- Backbone of a bench-top camshaft measuring stand: it carries the slide rail and stands on rubber pads. 100 a year.
- Datum: middle of the length, x along the beam, y to the rear.
- Rail on top: 780 × 76 × 10 mm, with blind M4 threads in its underside at x = 0, ±160, ±320 and y = ±12. It is located by 4 mm pins at x = ±240, y = 0. Its top must stay unbroken.
- Carriages wrap the rail. They leave 56 mm of width for the beam, and their screw heads reach 40 mm below the rail's underside.
- Two angle brackets on the rear face, each held by two M5 screws at x = ±239 and ±261, 19 mm above the beam's underside.
- Pads 30 mm long and 3.5 mm thick at x = ±117 and ±350.
- Load: a 15 kg shaft, anywhere along the rail. One person carries the whole stand.

The beam must be stiff, light and narrower than 56 mm. Stock 50 × 50 × 5 mm tube in 6063-T6 leaves 3 mm on each side and needs no die. Supported only at the end pads, it sags about 0.05 mm under 147 N in the middle.

It is sawn to 740 mm. Extruded tube isn't flat enough to seat a rail, so 0.5 mm is milled off the top, leaving a 4.5 mm roof. With the pads, the rail's underside is 53 mm above the bench, so the carriage screws clear the bench by 13 mm.

The rail's top must stay whole, so its screws come from inside the tube. Each 4.5 mm hole in the roof has a 9 mm hole below it in the floor, wide enough for an M4 head and its key. The pads lie clear of these holes. The pin holes are 3.98 mm for a press fit. The 5 mm rear wall takes the M5 threads directly, drilled in a jig. The beam is anodised black.

The model, in FreeCAD:

```python
"""Beam."""

import FreeCAD as App
import Part
from FreeCAD import Vector

CLEAR = {3: 3.4, 4: 4.5, 5: 5.5, 6: 6.6, 8: 9}
LEAD_IN = 0.5
DOWEL, PIN_PRESS = 4, 0.02  # a pin is pressed into a hole reamed so much under size
BOX_L, BOX_W = 740, 50
BOX_WALL, BOX_SKIM = 5, 0.5  # stock tube, its top milled flat for the rail
BOX_H, BOX_ROOF = BOX_W - BOX_SKIM, BOX_WALL - BOX_SKIM
RAIL_SCREW_PITCH = 160
RAIL_SCREW_Y = 12
ACCESS_D = 9
RAIL_SCREWS = [(k * RAIL_SCREW_PITCH, s * RAIL_SCREW_Y) for k in range(-2, 3) for s in (-1, 1)]
RAIL_DOWEL_X = 240
OUTRIGGER_X = 250
OUTRIGGER_SCREW_X, OUTRIGGER_SCREW_Z = 11, 19
UP = Vector(0, 0, 1)
DOWN = Vector(0, 0, -1)
FRONT = Vector(0, -1, 0)


def hole(at, along, d, depth, lead_in=0):
    start = at + along * lead_in
    tools = [Part.makeCylinder(d / 2, depth - lead_in, start, along)]
    if lead_in:
        tools.append(Part.makeCone(d / 2 + lead_in, d / 2, lead_in, at, along))
    return tools


OUTRIGGER_SCREWS = [Vector(s * OUTRIGGER_X + t * OUTRIGGER_SCREW_X, BOX_W / 2, OUTRIGGER_SCREW_Z) for s in (-1, 1) for t in (-1, 1)]

beam = Part.makeBox(BOX_L, BOX_W, BOX_H, Vector(-BOX_L / 2, -BOX_W / 2, 0))
bore = BOX_W - 2 * BOX_WALL
beam = beam.cut(Part.makeBox(BOX_L, bore, bore, Vector(-BOX_L / 2, -bore / 2, BOX_WALL)))

holes = []
for x, y in RAIL_SCREWS:
    holes += hole(Vector(x, y, BOX_H), DOWN, CLEAR[4], BOX_ROOF)
    holes += hole(Vector(x, y, 0), UP, ACCESS_D, BOX_WALL)
for side in (-1, 1):
    holes += hole(Vector(side * RAIL_DOWEL_X, 0, BOX_H), DOWN, DOWEL - PIN_PRESS, BOX_ROOF, LEAD_IN)
for place in OUTRIGGER_SCREWS:
    holes += hole(place, FRONT, 5, BOX_WALL)

result = beam.cut(holes)
Part.show(result)
```
